- The dirty-water tank of a ride-on scrubber, which also forms the seat and backrest. At least 80 L.
- Datum: floor level under the rear axle, on the centreline; x runs to the rear.
- It rests on pads on the lower tank, 3 mm above its top. That top is at z 550, and steps up to 669 ahead of x −226. The left side must clear a filler from x −415 to −235, which reaches up to z 712 and in to y −219.
- It tilts back on two hinges, bolted to its rear face near x 243, at y ±182.
- A suction turbine, 145 mm across, 184 over its three screwed ears, and 170 mm long, hangs under it at (50, 0). It draws through a 50 mm pipe, and its exhaust hose leaves rearward.
- Hoses of 38 mm bore enter and drain at the rear. The lid turns on a rod at x −108, z 1078.
- It also takes a seat pad, on two screws at (−280, ±130), and under the pad a switch at (−330, 0), whose lead goes down through the tank; a level switch with a 10 mm neck at (125, 38); a clip for the drain hose, high on the rear; and underneath, at (−160, −150), a strap that stays the tank when it is open.
- Loads: 17 kPa of vacuum, and a 100 kg driver seated at about z 730.
- At most 560 mm wide. 500 a year.

A closed shell of this size at 500 a year calls for rotomoulding in HDPE, with edges of 10 mm radius.

Vacuum sets the wall. The largest flat area is a flank of 370 × 490 mm. At 8 mm it sees 0.41 × 0.017 × 370² / 8² = 15 MPa; at 6 mm it would be 27, beyond yield. Even 15 is close, so the tank needs a vacuum test.

Shape helps elsewhere. An upright channel, 19 mm deep, stiffens the rear, and three long recesses the backrest. A hollow pillar ties the seat's floor to the underside.

The turbine has a pocket below, with its roof at z 690 and a tunnel to the rear for its exhaust.

The tank lies aslant in a two-part mould, 9° forward and 20° sideways. Each half then draws off one flank with its shallow hollow, and the seat's sides lean to suit. The lid's two lugs stand 51 mm above the rim with upright sides, and over that height the upper half moves 19 mm to the right: in a plain two-part mould it would run into each lug's left side. So the mould has a loose piece at the left of each lug, 25 mm thick at its foot and 6 mm at its top, bolted in from outside. With its bolt undone it comes out with the tank, and is then taken off to the left. The 212 × 380 mm hatch is routed, and ports and nut holes are drilled.

The part in CadQuery (millimetres):

```python
"""Recovery tank."""

import math
import cadquery as cq

HALF = 272  # half the body's width
VACUUM_WALL = 8  # the upper tank's, which bears the turbine's 17 kPa
TANK_EDGE = 10
MELT_MORE = 2.05
PULL_FORE = 9
UPPER_PULL_SIDE = 20
TAIL = 243
FOOT_Z = 301
SEAM_X, SEAM_LOW, SEAM_HIGH, SEAM_GAP = -226, 550, 669, 3
SEAM_LEAN = PULL_FORE + 1  # of the step in the seam
RIM_Z, SEAT_Z, SEAT_HALF = 1045, 728, 201
SEAT_LEAN = UPPER_PULL_SIDE + 1  # of the seat well's sides
FRONT_X, FRONT_LEAN, LEG_CROWN, LEG_SWEEP = -552, 4, 1200, 44  # the wall behind the driver's legs, at the footplate
BACK_X, BACK_LEAN, REAR_LEAN = -128, 3, 4
RIB_HALF, RIB_HIGH, RIB_ROUND = 180, 48, 8
RIB_DEEP = (1.5, 5.5)  # at a rib's upper and lower edge: the upper is shallow, and shrinks clear of the mould
BACK_RIBS = [821 + 84 * k for k in range(3)]
UPPER_SCOOP = [(-180, 760, 682, 0), (-145, 776, 666, 5), (-100, 786, 658, 11), (-10, 802, 657, 9), (80, 817, 658, 4.5), (180, 834, 660, 0)]
SCOOP_BANK, SCOOP_RUN_OUT = [(0, 0), (0.08, 0.17), (0.18, 0.56), (0.28, 0.91), (0.38, 1), (0.5, 1)], 0.4  # share of the height and of the depth, from an edge to the middle
FILLER_NOTCH = [(-460, 600), (-417, 730, 24), (-150, 754), (-150, 600)]  # in the upper tank's left flank
CORE_DRAFT = 2
LUG_Y, LUG_WIDE, LUG_R, LID_PIVOT = 120, 32, 18, (-108, 1078)
LID_BUSH_D = 12
TURBINE_AT, TURBINE_Z, POCKET_R = (50, 0), 690, 98
BARB_D = 38
TUNNEL_Y = -30
CHANNEL_FLOOR, CHANNEL_DEEP, CHANNEL_SLOPE = 45, 19, 11  # an upright channel stiffens the upper tank's rear against the vacuum: half its floor, depth, degrees of its banks
TANK_REAR = cq.Plane(origin=(TAIL, 0, SEAM_LOW + SEAM_GAP), xDir=(0, 1, 0), normal=(math.cos(math.radians(REAR_LEAN)), 0, math.sin(math.radians(REAR_LEAN))))
INLET_AT, DRAIN_AT, DRAIN_CLIP_AT = (0, 440), (88, 36), (180, 456)  # across and up the upper tank's rear
INLET_SPIGOT = (44, 22)
HATCH = [(x, y, 30) for x, y in [(-56, -190), (156, -190), (156, 190), (-56, 190)]]  # opening under the lid
HINGE_Y = 182
HINGE_OFF = 26
HINGE_SCREWS = (34, 68)
HINGE_AT = (TAIL + HINGE_OFF, SEAM_LOW + 2)
STAY_AT = (-160, -150)  # under the upper tank
TURBINE_EARS = [(TURBINE_AT[0] + 84 * math.cos(math.radians(a)), 84 * math.sin(math.radians(a))) for a in (0, 120, 240)]
STANDPIPE_D = 50
LEVEL_SWITCH_AT = (TURBINE_AT[0] + 75, 38)
SEAT_SCREWS, SEAT_SWITCH_X, PILLAR_D = [(-280, -130), (-280, 130)], -330, 24  # a hollow pillar ties the seat's floor to the underside, and takes the switch's lead


def sin(degrees):
    return math.sin(math.radians(degrees))


def cos(degrees):
    return math.cos(math.radians(degrees))


def tan(degrees):
    return math.tan(math.radians(degrees))


def at_z(z):
    return cq.Plane((0, 0, z), (1, 0, 0), (0, 0, 1))


def at_y(y):
    """Sketch in x and z at this y; it extrudes towards -y."""
    return cq.Plane((0, y, 0), (1, 0, 0), (0, -1, 0))


def at_x(x):
    """Sketch in y and z at this x; it extrudes towards +x."""
    return cq.Plane((x, 0, 0), (0, 1, 0), (1, 0, 0))


def raised(plane, by):
    """The plane, moved along its normal."""
    return cq.Plane(plane.origin + plane.zDir * by, plane.xDir, plane.zDir)


def beyond(plane):
    """All that lies on the side to which the plane faces."""
    return cq.Workplane(plane).rect(4000, 4000).extrude(2000)


def facing(point, way, x_dir=None):
    """The place of a piece whose z axis points this way."""
    return cq.Location(cq.Plane(point, x_dir, way))


def both(points):
    """An outline that is symmetric about its first axis, from one half."""
    return [*points, *((p[0], -p[1], *p[2:]) for p in reversed(points) if p[1])]


def outline(points, plane, grow=0, widen=0):
    """A closed wire through corners (u, v) or (u, v, radius), with every edge moved outward by grow, and then by widen, which leaves sharp corners sharp."""
    if sum(a[0] * b[1] - a[1] * b[0] for a, b in zip(points, points[1:] + points[:1])) < 0:
        points = points[::-1]
    corners = [cq.Vector(p[0], p[1], 0) for p in points]
    ways = [(b - a).normalized() for a, b in zip(corners, corners[1:] + corners[:1])]
    arcs = []
    for k, (p, corner) in enumerate(zip(points, corners)):
        a, b = ways[k - 1], ways[k]
        turn = math.atan2(a.cross(b).z, a.dot(b))
        corner = corner + cq.Vector(a.y + b.y, -a.x - b.x, 0).normalized() * ((grow + widen) / math.cos(turn / 2))
        radius = max((p[2] if len(p) > 2 else 0) + grow * math.copysign(1, turn), 0)
        if radius:
            radius = max(radius + widen * math.copysign(1, turn), 0)
        reach = radius * math.tan(abs(turn) / 2)
        arcs.append((corner - a * reach, corner + (b - a) * (radius * math.tan(abs(turn) / 4) / 2 / math.cos(turn / 2)), corner + b * reach))
    wire = cq.Workplane(plane).moveTo(arcs[0][0].x, arcs[0][0].y)
    for k, (start, middle, end) in enumerate(arcs):
        if k and (start - arcs[k - 1][2]).Length > 1e-6:
            wire = wire.lineTo(start.x, start.y)
        if (start - end).Length > 1e-6:
            wire = wire.threePointArc((middle.x, middle.y), (end.x, end.y))
    return wire.close()


def frame(u0, u1, v0, v1, radius=0):
    """The corners of a rectangle."""
    return [(u0, v0, radius), (u1, v0, radius), (u1, v1, radius), (u0, v1, radius)]


def tapered(points, plane, height, grow, draft):
    """A piece between the plane and this height above it, which widens upward by the draft."""
    ends = [outline(points, plane, grow), outline(points, raised(plane, height), grow, height * tan(draft))]
    return cq.Workplane(obj=cq.Solid.makeLoft([end.val() for end in ends]))


def pocket(points, plane, depth, radius, grow, draft, over):
    """A cutter that goes depth below the plane and stands over above it, with a round edge at its floor, from which it widens by the draft."""
    cutter = tapered(points, raised(plane, -depth - grow), depth + grow + over, grow * tan(45 - draft / 2), draft)
    return cutter.faces(cq.selectors.DirectionMinMaxSelector(plane.zDir, False)).edges().fillet(radius + grow)


def ridges(body, least=25, way=1):
    """The outside edges of a solid where its faces meet at more than this angle; with way = -1, its inside edges."""
    solid = body.val()
    owners, found = {}, []
    for face in solid.Faces():
        for edge in face.Edges():
            owners.setdefault(edge.hashCode(), []).append((edge, face))
    for sides in owners.values():
        if len(sides) == 2:
            edge = sides[0][0]
            middle = edge.positionAt(0.5)
            a, b = (face.normalAt(middle) for _, face in sides)
            if a.getAngle(b) > math.radians(least):
                # a short step square to the edge leaves the solid at an outside edge, and enters it at an inside one
                inside = solid.isInside(middle + (a - b).normalized() * 0.02)
                if inside == (way < 0):
                    found.append(edge)
    return found


def within(edges, x=(-2000, 2000), y=(-2000, 2000), z=(-2000, 2000)):
    """The edges whose middle lies in these ranges; y counts on both sides."""
    found = []
    for edge in edges:
        p = edge.positionAt(0.5)
        if all(lo <= v <= hi for v, (lo, hi) in zip((p.x, abs(p.y), p.z), (x, y, z))):
            found.append(edge)
    return found


def bore(places, d, depth):
    """Cutters for holes that go down the z axis of these places."""
    return [cq.Solid.makeCylinder(d / 2, depth + 1, cq.Vector(0, 0, -depth)).moved(place) for place in places]


def down(points, z):
    return [cq.Location((x, y, z)) for x, y in points]


def up(points, z):
    return [cq.Location((x, y, z), (1, 0, 0), 180) for x, y in points]


LEG_WALL = cq.Plane(origin=(FRONT_X, 0, FOOT_Z), xDir=(cos(FRONT_LEAN), 0, -sin(FRONT_LEAN)), normal=(sin(FRONT_LEAN), 0, cos(FRONT_LEAN)))
BACKREST = cq.Location((BACK_X, 0, RIM_Z), (0, 1, 0), BACK_LEAN)
GRIP_NOTCH = [(-69, -30), (-48, 14, 8), (48, 14, 8), (69, -30)]


def tank_edge(w):
    """The radius on a tank's edges, or behind them."""
    return TANK_EDGE - w + MELT_MORE if w else TANK_EDGE


def draw(side):
    """The way in which the upper half of a tank's mould leaves, for each millimetre that it rises."""
    return cq.Vector(-tan(PULL_FORE), tan(side) / cos(PULL_FORE), 1)


def leg_block(w):
    """All that lies behind the crowned wall at the driver's legs."""
    return outline(both([(0, 0, LEG_CROWN), (LEG_SWEEP, HALF + 2, 70), (1000, HALF + 2)]), raised(LEG_WALL, -150), -w).extrude(1000)


def scoop(sections, side, w):
    """A hollow in a flank, whose banks blend into it, and which fades out towards the rear."""
    bank = SCOOP_BANK + [(1 - u, v) for u, v in reversed(SCOOP_BANK[:-1])]
    edge_way = cq.Vector(0, -1, 0)
    wires = []
    for x, top, low, deep in sections:
        line = [cq.Vector(SCOOP_RUN_OUT - v * (deep + SCOOP_RUN_OUT * (deep > 0)), top + u * (low - top), 0) for u, v in bank]
        ways = [edge_way, *((b - a).normalized() for a, b in zip(line, line[2:])), edge_way]
        points = [(side * (HALF + p.x + w * way.y), p.y - w * way.x) for p, way in zip(line, ways)]
        wires.append(
            cq.Workplane(at_x(x))
            .spline(points, tangents=[(0, -1), (0, -1)])
            .lineTo(side * (HALF + 20), low)
            .lineTo(side * (HALF + 20), top)
            .close()
            .val()
        )
    return cq.Workplane(obj=cq.Solid.makeLoft(wires))


def rib_floor(z, w, plane):
    """The section of the wall behind a rib whose middle lies at this height, as depth and height: its floor falls away in a curve."""
    upper, lower = (deep + w for deep in RIB_DEEP)
    half = RIB_HIGH / 2 - RIB_ROUND
    radius = (2 * half) ** 2 / (2 * (lower - upper))
    depth = lambda v: (upper + radius - math.sqrt(radius**2 - (half - v) ** 2), z + v)
    return (
        cq.Workplane(plane)
        .moveTo(*depth(40))
        .threePointArc(depth(0), depth(-40))
        .lineTo(60, z - 40)
        .lineTo(60, z + 40)
        .close()
    )


def rib(wall, z, half, w):
    """A long recess in a flat wall whose x runs into the tank and whose z runs up it."""
    behind = rib_floor(z, w, at_y(half + 30)).extrude(2 * (half + 30))
    cutter = outline(frame(-half, half, z - RIB_HIGH / 2, z + RIB_HIGH / 2, 14), at_x(-30), w).extrude(75).cut(behind)
    cutter = cutter.newObject(within(ridges(cutter), x=(0, 60))).fillet(RIB_ROUND + w)
    return cq.Workplane(obj=cutter.val().moved(wall))


def lug(y, w):
    """For the lid's rod. Its sides are upright, so a loose piece of the mould forms the left one."""
    (x, z), r = LID_PIVOT, LUG_R
    half = LUG_WIDE / 2 - w
    body = outline([(x - r, RIM_Z - 30), (x + 35, RIM_Z - 30), (x + r + 2, z + r, r - 1), (x - r, z + r, r - 1)], at_y(y + half), -w).extrude(2 * half)
    return body.newObject(within(ridges(body), z=(RIM_Z - 20, 1200))).fillet(tank_edge(w))


def back_x(z):
    """The backrest at this height."""
    return BACK_X - (RIM_Z - z) * tan(BACK_LEAN)


def under_seat(w):
    """The room ahead of the seam's step, with the notch for the filler, whose roof falls inward at 38 degrees."""
    top, high, radius = SEAM_X + SEAM_GAP, SEAM_HIGH + SEAM_GAP, 14 + SEAM_GAP
    square = cq.Plane(origin=(0, -HALF, high), xDir=(1, 0, 0), normal=(0, -cos(38), sin(38)))
    room = outline(frame(-700, -100, 500, high), at_y(320), w).extrude(640)
    room = room.union(outline([(x, (z - high) * cos(38), *r) for x, z, *r in FILLER_NOTCH], raised(square, 60), w).extrude(-200))
    room = room.newObject(within(ridges(room, way=-1), z=(high - 1, high + w + 1))).fillet(14 - w)
    room = room.cut(beyond(raised(cq.Plane((top, 0, high), (0, 1, 0), (cos(SEAM_LEAN), 0, sin(SEAM_LEAN))), w)))
    room = room.cut(beyond(at_y(-HALF - 20)))
    return room.newObject(within(ridges(room), x=(-260, -200), y=(0, HALF + 15), z=(high - 1, 800))).fillet(radius + w)


def turbine_pocket(w):
    """Under the upper tank: the turbine's room, and the tunnel to the rear for its exhaust hose. Its left and rear walls lean as the mould draws.."""
    (x, y), r, way = TURBINE_AT, POCKET_R + w, draw(UPPER_PULL_SIDE + 1) - cq.Vector(0.02, 0, 0)
    top, rear, left = at_z(TURBINE_Z + w), x + POCKET_R + w * (math.hypot(1, way.x) + way.x), y - POCKET_R - w * (math.hypot(1, way.y) - way.y)
    tunnel = cq.Solid.extrudeLinear(outline(frame(x, 320, left, 100), top).val(), [], way * -170)
    room = cq.Workplane(obj=tunnel).intersect(beyond(at_y(TUNNEL_Y + w)))
    room = room.union(cq.Workplane(obj=cq.Solid.extrudeLinear(outline(frame(-200, rear, left, 300), top).val(), [], way * -170)))
    room = room.intersect(tapered(frame(x - r, 400, -300, y + r), top, -170, 0, -CORE_DRAFT))
    room = room.newObject(ridges(room, way=-1)).fillet(16 - w)
    room = room.newObject(within(ridges(room), x=(-100, 250), z=(560, 660))).fillet(70 + w)
    return room.newObject(within(ridges(room), x=(-100, 300), z=(TURBINE_Z - 1, 800))).fillet(4 + w)


def armrest(w):
    """On the right; it sweeps up into the backrest."""
    body = outline([(-600, 700), (-100, 700), (-100, 900), (back_x(900) + 1.5, 900), (back_x(786) + 1.5, 786, 42), (-600, 772)], at_y(310), -w).extrude(140)
    body = body.intersect(beyond(raised(cq.Plane((0, SEAT_HALF, SEAT_Z), (1, 0, 0), (0, cos(SEAT_LEAN), -sin(SEAT_LEAN))), w)))
    return body.newObject(within(ridges(body), x=(-500, -120), y=(0, 290), z=(740, 885))).fillet(tank_edge(w) + 3)


def upper_form(w):
    low, high = SEAM_LOW + SEAM_GAP, SEAM_HIGH + SEAM_GAP
    rear = cq.Plane(origin=TANK_REAR.origin, xDir=TANK_REAR.zDir, normal=TANK_REAR.yDir)
    shoulder = cq.Plane(origin=(-135, 0, 864), xDir=(0, 1, 0), normal=(cos(12.5), 0, sin(12.5)))
    flank = [(HALF, -500), (HALF, -7, 30), (253, 47, 20), (236, 290)]  # the shoulder rises towards the rear
    grip = cq.Plane(origin=(-510, 0, high), xDir=(0, -1, 0), normal=(-cos(12), 0, -sin(12)))

    form = outline(frame(-600, 300, low, RIM_Z), at_y(310), -w).extrude(620)
    form = form.cut(outline([(-700, SEAT_Z - w), (back_x(SEAT_Z - w) + w, SEAT_Z - w), (back_x(1200) + w, 1200), (-700, 1200)], at_y(320)).extrude(640))
    arm = armrest(w)
    form = form.union(arm).union(arm.mirror("XZ"))
    form = form.newObject(within(ridges(form, 10, -1), z=(700, 900))).fillet(6 + w)
    form = form.intersect(outline([*flank, *((-y, *rest) for y, *rest in reversed(flank))], raised(shoulder, -600), -w).extrude(1200))
    channel = [(-CHANNEL_DEEP, CHANNEL_FLOOR, 40), (0, CHANNEL_FLOOR + CHANNEL_DEEP / tan(CHANNEL_SLOPE), 40)]
    form = form.intersect(outline(both([*channel, (0, 320), (-1000, 320)]), raised(rear, -100), -w).extrude(800))
    form = form.newObject(within(ridges(form), x=(190, 250), y=(225, 300), z=(low + 20, RIM_Z - 20))).fillet(20 - w)
    form = form.intersect(leg_block(w))
    form = form.newObject(within(ridges(form, 10), x=(-470, -420), y=(250, 300), z=(600, 740))).fillet(40 - w)
    form = form.cut(under_seat(w)).cut(turbine_pocket(w))
    form = form.cut(pocket(GRIP_NOTCH, grip, 34, 6, w, 12, 20))
    pillar = cq.Solid.makeCylinder(PILLAR_D / 2 + w, 120, cq.Vector(0, 0, -90))
    form = form.cut(cq.Workplane(obj=pillar.moved(facing((SEAT_SWITCH_X, 0, SEAT_Z), draw(UPPER_PULL_SIDE)))))
    form = form.newObject(within(ridges(form), x=(-350, -305), y=(0, 40))).fillet(TANK_EDGE + 2 - w + w / 8)  # the pillar's mouths
    form = form.newObject(ridges(form, 10)).fillet(tank_edge(w))
    for y in (-LUG_Y, LUG_Y):
        form = form.union(lug(y, w))
    form = form.newObject(within(ridges(form, 10, -1), z=(RIM_Z - 20, 1200))).fillet(6 + 1.15 * w)
    for way in (-1, 1):
        form = form.cut(scoop(UPPER_SCOOP, way, w))
    for z in BACK_RIBS:
        form = form.cut(rib(BACKREST, z - RIM_Z, RIB_HALF - 6, w))
    if w:
        form = form.newObject(ridges(form, 25)).fillet(4)
    return form


RIVET_NUT = {6: (9, 12), 8: (11, 14)}  # closed and sealed, in the tanks: shank, countersunk head
HINGE_HIGH = [
    facing(cq.Vector(HINGE_AT[0], y, HINGE_AT[1]) - TANK_REAR.zDir * TANK_REAR.toLocalCoords(cq.Vector(HINGE_AT[0], 0, HINGE_AT[1])).z, TANK_REAR.zDir, TANK_REAR.yDir)
    for y in (-HINGE_Y, HINGE_Y)
]
UPPER_M8 = [place * cq.Location((v, 0, 0)) for place in HINGE_HIGH for v in HINGE_SCREWS]
STAY, DRAIN_CLIP = up([STAY_AT], SEAM_LOW + SEAM_GAP)[0], cq.Location(TANK_REAR) * cq.Location((*DRAIN_CLIP_AT, 0))
UPPER_M6 = down(SEAT_SCREWS, SEAT_Z) + up(TURBINE_EARS, TURBINE_Z) + [STAY, DRAIN_CLIP]
INLET = cq.Location(TANK_REAR) * cq.Location((*INLET_AT, -CHANNEL_DEEP))
DRAIN = cq.Location(TANK_REAR) * cq.Location((*DRAIN_AT, (DRAIN_AT[0] - CHANNEL_FLOOR) * tan(CHANNEL_SLOPE) - CHANNEL_DEEP), (0, 1, 0), -CHANNEL_SLOPE)
LUGS = [facing((LID_PIVOT[0], way * (LUG_Y + LUG_WIDE / 2), LID_PIVOT[1]), (0, way, 0)) for way in (-1, 1)]
UPPER_HOLES = [([INLET], INLET_SPIGOT[0], 11), ([DRAIN], BARB_D, 11), (up([TURBINE_AT], TURBINE_Z), STANDPIPE_D, 11), (up([LEVEL_SWITCH_AT], TURBINE_Z), 10, 13),
               (LUGS, LID_BUSH_D, LUG_WIDE + 4)]
UPPER_NUTS = [(UPPER_M8, 8), (UPPER_M6, 6)]


def borings(holes):
    return [cutter for places, d, depth in holes for cutter in bore(places, d, depth)]


def nut_seats(nuts, wall):
    """Cutters for the countersunk holes of rivet nuts."""
    cutters = []
    for places, d in nuts:
        shank, head = RIVET_NUT[d]
        seat = (
            cq.Workplane("XZ")
            .polyline([(0, 1), (head / 2 + 1, 1), (shank / 2, (shank - head) / 2), (shank / 2, -wall - 3), (0, -wall - 3)])
            .close()
            .revolve(360, (0, 0, 0), (0, 1, 0))
        )
        cutters += [seat.val().moved(place) for place in places]
    return cutters


tank = upper_form(0)
tank = tank.cut(cq.Workplane().newObject(borings(UPPER_HOLES) + nut_seats(UPPER_NUTS, VACUUM_WALL)))
tank = tank.cut(outline(HATCH, at_z(RIM_Z)).extrude(-VACUUM_WALL - 2))
tank = tank.cut(upper_form(VACUUM_WALL))

result = tank
```
